We need the lid over the front of a rack server, 3,000 a year. It must come off for service and close the shell electrically.

Datum: x from the chassis centre, y back from its front face, z up from its underside.

- The side rims have outer faces at x ±222.8 above z 73.2, and tops at z 86.3. Ahead of y 10.8 the walls stand out to ±224.
- Each rim has two L-shaped slots, 4.6 mm high at z 79. They end at y 28 and 123 and open upward, 6 mm wide, at y 42 and 137.
- Sprung earth contacts press outward at x ±223, y 70 and 96, z 79.
- An M3 threaded post ends at x 0, y 6, z 86.5.
- The rear cover's edge is at y 156.2. That cover goes on after this lid and comes off before it.
- Two fans draw air from the space below y 127 to 156, within x ±85, and can use more.

Rack posts stand at x ±225; the next server starts at z 88.9.

The lid has to drop on, slide 12 mm forward and touch the earth contacts. I fold it from 1 mm galvanised steel: the zinc conducts, so the inside stays unpainted. Punching and folding need no special die.

It is a channel 448 mm wide with 14.9 mm skirts, whose inner faces run 0.2 mm outside the rims. Each skirt has two countersunk 4 mm holes for flush clinched pins, which enter the slots and hold the lid down. The skirts stop 11.2 mm behind the front, just short of where the walls step out. Only the flat top runs on to the front face.

One countersunk hole over the threaded post takes the screw that stops the lid sliding back. Over the fans' intake space are 128 square holes of 3.2 mm, 1,310 mm² in all, with webs of at least 1.4 mm.

The part in FreeCAD (millimetres):

```python
"""Front cover. Here y runs forward from the chassis's rear; the front face, the brief's y 0, is at y 800."""

import FreeCAD as App
import Part
from FreeCAD import Vector

SIDES = (1, -1)
T, R = 1, 1  # thickness, inside radius
BEND = R + T
M3_CLEAR = 3.2
FLAT_HEAD = 4.6
PIN_D, PIN_HEAD = 4, 5.4
HALF, DEPTH, HEIGHT = 224, 800, 87.5
CEILING = HEIGHT - T
RIM_END, SEAM, SKIRT = 788, 644, 72.6
PIN_Z = 79
FRONT_PIN_Y = [675, 770]


def rounded_box(half, start, end, top, radius):
    box = Part.makeBox(2 * half, end - start, top - SKIRT, Vector(-half, start, SKIRT))
    edges = [
        e for e in box.Edges
        if e.BoundBox.ZMin > top - 0.01 and e.BoundBox.YLength > 1
    ]
    return box.makeFillet(radius, edges)


def cover_channel(start, end):
    outside = rounded_box(HALF, start, end, HEIGHT, BEND)
    inside = rounded_box(HALF - T, start, end, CEILING, R)
    return outside.cut(inside)


def countersunk(diameter, head, position, direction):
    hole = Part.makeCylinder(diameter / 2, T, position, direction)
    sink = Part.makeCone(head / 2, 0, head / 2, position, direction)  # 90 degrees
    return hole.fuse(sink)


cover = cover_channel(SEAM + 0.15, RIM_END + 0.8)

for s in SIDES:
    for y in FRONT_PIN_Y:
        cover = cover.cut(
            countersunk(PIN_D, PIN_HEAD, Vector(s * HALF, y, PIN_Z), Vector(-s, 0, 0))
        )

rim = Part.makeBox(
    2 * (HALF - BEND), DEPTH - RIM_END, T, Vector(-(HALF - BEND), RIM_END, CEILING)
)
cover = cover.fuse(rim).removeSplitter()
cover = cover.cut(countersunk(M3_CLEAR, FLAT_HEAD, Vector(0, 794, HEIGHT), Vector(0, 0, -1)))

# Square vent holes
vents = []
for s in SIDES:
    for i in range(16):
        for j in range(4):
            x, y = s * (6 + 5 * i), 649 + 4.6 * j
            vents.append(Part.makeBox(3.2, 3.2, T, Vector(x - 1.6, y - 1.6, CEILING)))
cover = cover.cut(vents)

result = cover.removeSplitter()
Part.show(result)
```
